- The weather hood of a field robot: top rim, both sides and front. A separate panel closes the rear at x -390.
- Datum: the ground between the wheels; x forward, y left, z up.
- Floor pan: outside at y ±196.5 and x 446.5, top at z 420. M5 nuts at z 406: on the sides at x ±200 and ±360, in front at y ±170.
- Lid: its 5 mm wide gasket needs a flat seat at z 550, all round the hatch. Stiffeners hang from the lid at y ±155 to ±167, x -322 to 308.
- Hinge screws, M4: x -379, y ±65 and ±105. Latch keepers, M3: x 349, y ±128 and ±152.
- Front, z 452: fittings of 22 mm at y -120, 20 at y 60, 16 at y 105 and 150.
- The payload does not rest on it.
- Rain, dust, mud; 25 a year.

A moulded hood would need a tool for 25 pieces a year. I cut one blank from 2 mm 5052 and fold sides and nose down from the top, so the only seams are those between nose and cheeks. They are 0.5 mm wide and closed with sealant after powder coating.

The hatch runs from x -338 to 324 and is 340 mm wide, which clears the lid's stiffeners by 3 mm at the sides and 16 at the ends. Outside it 30 mm of rim remains at each side, 26 of it flat, enough for the gasket.

The skirt ends at z 395 and laps 25 mm over the pan, so water runs off outside the joint. M5 screws get 6.6 mm holes, to take up what the folds of both pieces stray.

The nose slopes at 36 degrees from x 362 and then stands upright. The upright part gives the front fittings a flat seat.

The part in build123d (millimetres):

```python
"""Cover. The white skin: hatch rim, both sides and the sloped nose from one blank."""

import math
from build123d import *

CLEAR = {3: 3.4, 4: 4.5, 5: 5.5, 6: 6.6, 10: 11}  # clearance holes
CLINCH = {3: (4.2, 6.3, 1.5), 4: (5.4, 7.9, 2), 5: (6.4, 8.7, 2)}  # self-clinching nuts: hole, body, height
SHEET = 2
BODY_W = 400
REAR = -390
NOSE = 450
DECK_END = 362
NOSE_ANGLE = 36
DECK = 555
SKIRT = 395
GASKET_GAP = 3
RIM_TOP = DECK - SHEET - GASKET_GAP
NOSE_TOP = RIM_TOP - (NOSE - DECK_END) * math.tan(math.radians(NOSE_ANGLE))
CORNER_GAP = 0.5
HATCH = (-338, 324, 340)  # from, to, width
HATCH_R = 10
HINGE_X = -368
HINGE_Y = 85
HINGE_HOLES = (11, 20)
LATCH_X = 349
LATCH_Y = 140
KEEPER_SCREW_Y = 12
SKIN_SCREW_Z = 406
SKIN_HOLE = 6.6  # takes up what the bends of tub and cover stray
SIDE_SCREW_X = (-360, -200, 200, 360)
END_SCREW_Y = 170
STOP_HOLE = 22.3
SWITCH_Z = 452  # isolator, reset button, charge and brake release sockets in the nose
ISOLATOR_Y = -120
RESET_Y = 150
CHARGE_Y = 60
RELEASE_Y = 105
HIGH = (Align.CENTER, Align.CENTER, Align.MAX)


def corners(points):
    """Works a closed list of corners out to (u, v, r), where r is the arc that ends there (anticlockwise above 0).
    A corner's third number is its radius, or its chamfer if below 0."""
    path = []
    for before, here, after in zip([points[-1], *points], points, [*points[1:], points[0]]):
        size = here[2] if len(here) > 2 else 0
        if not size:
            path.append((here[0], here[1], 0))
            continue
        at = Vector(*here[:2])
        back, on = (Vector(*before[:2]) - at).normalized(), (Vector(*after[:2]) - at).normalized()
        reach = -size if size < 0 else size / math.tan(math.acos(back.dot(on)) / 2)
        a, b = at + back * reach, at + on * reach
        path += [(a.X, a.Y, 0), (b.X, b.Y, math.copysign(size, on.cross(back).Z) if size > 0 else 0)]
    return path


def outline(points, plane=Plane.XY):
    """The face inside the corners."""
    path, edges = corners(points), []
    for (u0, v0, _), (u1, v1, r) in zip([path[-1], *path], path):
        a, b = Vector(u0, v0), Vector(u1, v1)
        if r:
            bulge = math.copysign(abs(r) - math.sqrt(r * r - (b - a).length ** 2 / 4), r)
            edges.append(Edge.make_three_point_arc(a, (a + b) / 2 + (b - a).normalized().cross(Vector(0, 0, bulge)), b))
        elif (b - a).length > 1e-6:
            edges.append(Edge.make_line(a, b))
    face = Face(Wire(edges))
    return plane * (face if face.normal_at().Z > 0 else -face)


def other_skin(points, thickness):
    """The corners one thickness to the left of a line of corners."""
    spots = [Vector(*p) for p in points]
    lefts = [Vector(0, 0, 1).cross((b - a).normalized()) for a, b in zip(spots, spots[1:])]
    moved = [p + (a + b) * (thickness / (1 + a.dot(b))) for p, a, b in zip(spots, [lefts[0], *lefts], [*lefts, lefts[-1]])]
    return [(p.X, p.Y) for p in moved]


def skins(points, thickness, radius):
    """Both skins of a bent sheet, with their bend radii; the metal lies to the left of the points."""
    spots = [Vector(*p) for p in points]
    left = [(b - a).cross(c - b).Z > 0 for a, b, c in zip(spots, spots[1:], spots[2:])]
    near = [0, *(radius + thickness * turn for turn in left), 0]
    far = [0, *(radius + thickness * (not turn) for turn in left), 0]
    return [(*p, r) for p, r in zip(points, near)], [(*p, r) for p, r in zip(other_skin(points, thickness), far)]


def folded(points, thickness, radius, plane):
    """Section of a bent sheet."""
    near, far = skins(points, thickness, radius)
    return outline(near + far[::-1], plane)


def discs(places, diameter, plane=Plane.XY):
    """A pattern of round holes."""
    with BuildSketch(plane, mode=Mode.PRIVATE) as shape:
        with Locations(*places):
            Circle(diameter / 2)
    return shape.sketch


def level(z):
    return Plane.XY.offset(z)


def across(x):
    """Upright plane across the robot; its u is y and its v is z."""
    return Plane.YZ.offset(x)


def along(y):
    """Upright plane along the robot; its u is x and its v is z."""
    return Plane.XZ.offset(-y)


HALF = BODY_W / 2
INSIDE = HALF - SHEET
BEND_OUT = 2 * SHEET  # outside radius of the body's bends
SIDE_HOLES = [(x, SKIN_SCREW_Z) for x in SIDE_SCREW_X]
END_HOLES = [(side * END_SCREW_Y, SKIN_SCREW_Z) for side in (1, -1)]
FIXED_LEAF_AT, MOVING_LEAF_AT = ([(HINGE_X + way * HINGE_HOLES[0], side * HINGE_Y + y) for side in (1, -1) for y in (HINGE_HOLES[1], -HINGE_HOLES[1])] for way in (-1, 1))
CATCH_SCREW_AT = [(LATCH_X, side * LATCH_Y + y) for side in (1, -1) for y in (KEEPER_SCREW_Y, -KEEPER_SCREW_Y)]

fold_end = DECK_END - BEND_OUT
cheek_top = RIM_TOP - BEND_OUT
cheek = [(fold_end, SKIRT), (NOSE, SKIRT), (NOSE, NOSE_TOP, BEND_OUT), (DECK_END + BEND_OUT / math.tan(math.radians(NOSE_ANGLE)), cheek_top), (fold_end, cheek_top)]
with BuildPart() as cover:
    extrude(folded([(HALF, SKIRT), (HALF, RIM_TOP), (-HALF, RIM_TOP), (-HALF, SKIRT)], SHEET, SHEET, across(REAR)), fold_end - REAR)
    for y in (HALF, -INSIDE):
        extrude(outline(cheek, along(y)), SHEET)
    with Locations((fold_end + 1, 0, RIM_TOP)):  # the neck between the corner reliefs
        Box(2, BODY_W - 2 * BEND_OUT - 2, SHEET, align=HIGH)
    extrude(folded([(NOSE, SKIRT), (NOSE, NOSE_TOP), (DECK_END, RIM_TOP), (fold_end + 2, RIM_TOP)], SHEET, SHEET, Plane.XZ), INSIDE - CORNER_GAP, both=True)
    with BuildSketch(level(RIM_TOP)):
        with Locations((sum(HATCH[:2]) / 2, 0)):
            RectangleRounded(HATCH[1] - HATCH[0], HATCH[2], HATCH_R)
    extrude(amount=-SHEET, mode=Mode.SUBTRACT)
    extrude(discs(FIXED_LEAF_AT, CLEAR[4], level(RIM_TOP)), -SHEET, mode=Mode.SUBTRACT)
    extrude(discs(CATCH_SCREW_AT, CLINCH[3][0], level(RIM_TOP)), -SHEET, mode=Mode.SUBTRACT)
    extrude(discs(SIDE_HOLES, SKIN_HOLE, Plane.XZ), HALF, both=True, mode=Mode.SUBTRACT)
    for places, diameter in ((END_HOLES, SKIN_HOLE), ([(ISOLATOR_Y, SWITCH_Z)], STOP_HOLE), ([(RESET_Y, SWITCH_Z), (RELEASE_Y, SWITCH_Z)], 16.2), ([(CHARGE_Y, SWITCH_Z)], 20.2)):
        extrude(discs(places, diameter, across(NOSE)), -SHEET, mode=Mode.SUBTRACT)

result = cover.part
```
